The shaft carries the rotor of a drone motor in two ball bearings, each 12 mm bore and 8 mm wide. Take z = 0 at the upper bearing's top face; the lower bearing's top face is at −15. Their inner rings are 17.1 mm across. Lift of 147 N pulls the shaft upward and must reach the lower inner ring through a 0.5 mm shim and a DIN 471 circlip for 12 mm. Above, a rotor cap rests at z = 4.5, is 4.5 mm thick there and has a 26.6 mm recess, a 10 mm bore and four M3 screws at radius 9.5. A propeller hub with a 10 mm bore starts at z = 10 and must be centred too. Drive torque passes from cap to hub without crossing the shaft. The rotor turns at up to 4,132 rpm in wet air, and nothing may reach below z = −28. Annual need: 30,000.

Running true matters more here than strength. At the circlip groove the lift gives only 147 N / 104 mm² = 1.4 MPa. I choose stainless steel 420 for wet air and a hard journal. It is turned, hardened, and ground on journal, spigot and flange face in one setting, so the rotor runs square to its bearings.

The journal is 12.005 mm, a light press in the inner rings. A shoulder 15 mm across and 1 mm high bears on the upper inner ring alone and lifts the flange clear of the outer ring.

The 26 mm flange gives the cap a wide flat seat, and its 3.5 mm takes the M3 threads right through. A 9.98 mm spigot rises 9 mm from it, through the cap and 3.5 mm into the hub, so one surface centres both.

The groove, 11.5 mm across and 1.1 mm wide, starts 23.4 mm below the shoulder. Shim and circlip fit there directly under the lower bearing.

CAD program (OpenSCAD, mm):

```openscad
// Shaft. z = 0 is the shoulder that bears on the upper bearing; the flange carries the rotor cap.

$fn = 96;
eps = 0.01;

function around(radius, angles) = [for (a = angles) radius * [cos(a), sin(a)]];

TUBE_Z = 25.5;
PAD_TOP = 12.5;
SEAT_Z = TUBE_Z + PAD_TOP;
SEAT_H = 23;
BEARING_BORE = 12;
JOURNAL_D = BEARING_BORE + 0.005;  // k5
SHIM_T = 0.5;
CLIP_T = 1;
CLIP_GROOVE_D = 11.5;
CLIP_GROOVE_W = 1.1;
CLIP_Z = SEAT_Z - SHIM_T - CLIP_T;  // circlip and shim pass the lift to the lower bearing
SHAFT_Z = SEAT_Z + SEAT_H;
SHAFT_GROOVE_Z = CLIP_Z - SHAFT_Z;
SHOULDER_D = 15;
SHOULDER_H = 1;
FLANGE_D = 26;
FLANGE_T = 3.5;
FLANGE_TOP = SHOULDER_H + FLANGE_T;
ROTOR_SCREWS = around(9.5, [0:90:270]);
SHAFT_L = 26;
SPIGOT_D = 10;  // the spigot centres cap and hub
SPIGOT_H = 9;
SPIGOT_PLAY = 0.02;
EDGE = 0.3;

journal = JOURNAL_D / 2;
flange = FLANGE_D / 2;
spigot = (SPIGOT_D - SPIGOT_PLAY) / 2;
low = SHAFT_GROOVE_Z;
high = SHAFT_GROOVE_Z + CLIP_GROOVE_W;
top = FLANGE_TOP + SPIGOT_H;

// A solid about z, from its half section as [radius, z].
module turned(profile) {
    rotate_extrude()
        polygon(profile);
}

module shaft() {
    difference() {
        turned([
            [0, -SHAFT_L],
            [journal - 0.4, -SHAFT_L],
            [journal, 0.4 - SHAFT_L],
            [journal, low],
            [CLIP_GROOVE_D / 2, low],
            [CLIP_GROOVE_D / 2, high],
            [journal, high],
            [journal, 0],
            [SHOULDER_D / 2, 0],
            [SHOULDER_D / 2, SHOULDER_H],
            [flange, SHOULDER_H],
            [flange, FLANGE_TOP - EDGE],
            [flange - EDGE, FLANGE_TOP],
            [spigot, FLANGE_TOP],
            [spigot, top - 0.8],
            [spigot - 0.8, top],
            [0, top]
        ]);
        for (p = ROTOR_SCREWS)
            translate([p.x, p.y, SHOULDER_H - eps])
                cylinder(h = FLANGE_T + 2 * eps, d = 3);
    }
}

shaft();
```
